The axle of a robot elbow turns with the forearm through 90 degrees and also drives an angle sensor. Measure along the axis from the middle of the gear wheel.

- Wheel hub: -11 to +11 mm, bore 8.01 mm with a flat 3.32 mm from the axis. It must turn the axle.
- Steel spacers, bore 8.2 mm: 11 to 13 mm on both sides.
- Ball bearings 8 x 22 x 7: 13 to 20 mm on both sides, outer rings fixed. Their inner rings are 12.5 mm across.
- An M8 locknut, 9.2 mm high, clamps the whole stack from the positive side.
- Sensor rotor: -22 to -26.5 mm, 6 mm D-hole with its flat 1.5 mm from the axis, on the same side as the wheel's flat.

The axle goes in from the sensor's side, after wheel, spacers and bearings; the nut and then the sensor follow. The gear pushes the wheel sideways with up to 460 N. Dry room, greased gear. Ten a year.

Treated as a free beam between bearing centres 33 mm apart, the axle sees 460 x 33 / 4 = 3,800 N mm. On an 8 mm section that is 76 MPa, and somewhat more where the flat is cut. C45 bears this without heat treatment. It is turned, then milled.

The shank is 7.98 mm, so it slides through the finished stack. A head 12 mm across and 1.5 mm thick presses on the inner ring only and ends 0.5 mm short of the sensor. The M8 locknut pulls everything together, metal on metal.

The driving flat lies 3.3 mm from the axis. It starts just before the wheel and runs out at the threaded end, because the axle is pushed through from the other side. The sensor stub is 5.95 mm with its flat at 1.47 mm. Both flats face the same way, so one milling set-up cuts both and keeps the sensor's zero true to the wheel.

The part in build123d (millimetres):

```python
"""Elbow axle."""

from build123d import *

B608 = (8, 22, 7)
POT_SUNK = 3
POT_EAR_T = 1.5
POT_BORE = 6
POT_FLAT = 1.5
STUB_R, STUB_FLAT = POT_BORE / 2 - 0.025, POT_FLAT - 0.03  # of a shaft that turns a potentiometer
CHEEK_Y = (11.5, 20.5)
WHEEL_FACE = 12
LINK_T = 5
ELBOW_BEARING_Y = 13
CUT = Mode.SUBTRACT


def block(x, y, z, mode=Mode.ADD):
    with Locations((sum(x) / 2, sum(y) / 2, sum(z) / 2)):
        Box(abs(x[1] - x[0]), abs(y[1] - y[0]), abs(z[1] - z[0]), mode=mode)


def outline(*corners):
    with BuildSketch() as sketch:
        with BuildLine():
            Polyline(*corners, close=True)
        make_face()
    return sketch.sketch


def turned(*corners, mode=Mode.ADD):
    """Revolves a profile of (radius, z) about z."""
    revolve(Plane.XZ * outline(*corners), Axis.Z, mode=mode)


WHEEL_HALF = WHEEL_FACE / 2 + LINK_T
AXLE_KEY = 3.3
ELBOW_AXLE_HALF, ELBOW_AXLE_HEAD, ELBOW_AXLE_THREAD = ELBOW_BEARING_Y + B608[2], (12, 1.5), 11
ELBOW_AXLE_STUB, ELBOW_AXLE_FLAT = CHEEK_Y[1] + 2 * POT_EAR_T + POT_SUNK, 4.8
ELBOW_AXLE_R = (B608[0] - 0.02) / 2  # slides through; its nut clamps inner rings, spacers and wheel, metal on metal
ELBOW_AXLE_SHANK = [(ELBOW_AXLE_R - 0.8, ELBOW_AXLE_HALF + ELBOW_AXLE_THREAD - 1), (ELBOW_AXLE_R, ELBOW_AXLE_HALF + ELBOW_AXLE_THREAD - 1.8), (ELBOW_AXLE_R, -ELBOW_AXLE_HALF), (ELBOW_AXLE_HEAD[0] / 2, -ELBOW_AXLE_HALF)]
ELBOW_AXLE_TAIL = [(STUB_R - 0.3, -ELBOW_AXLE_STUB), (STUB_R, 0.3 - ELBOW_AXLE_STUB), (STUB_R, -ELBOW_AXLE_HALF - ELBOW_AXLE_HEAD[1]), (ELBOW_AXLE_HEAD[0] / 2, -ELBOW_AXLE_HALF - ELBOW_AXLE_HEAD[1])]

with BuildPart() as axle:
    turned((0, ELBOW_AXLE_SHANK[0][1]), *ELBOW_AXLE_SHANK, *reversed(ELBOW_AXLE_TAIL), (0, -ELBOW_AXLE_STUB))
    block((STUB_FLAT, POT_BORE), (-POT_BORE, POT_BORE), (-ELBOW_AXLE_STUB, ELBOW_AXLE_FLAT - ELBOW_AXLE_STUB), CUT)
    block((AXLE_KEY, B608[0]), (-B608[0], B608[0]), (-WHEEL_HALF - 1, ELBOW_AXLE_SHANK[0][1]), CUT)

result = axle.part
```
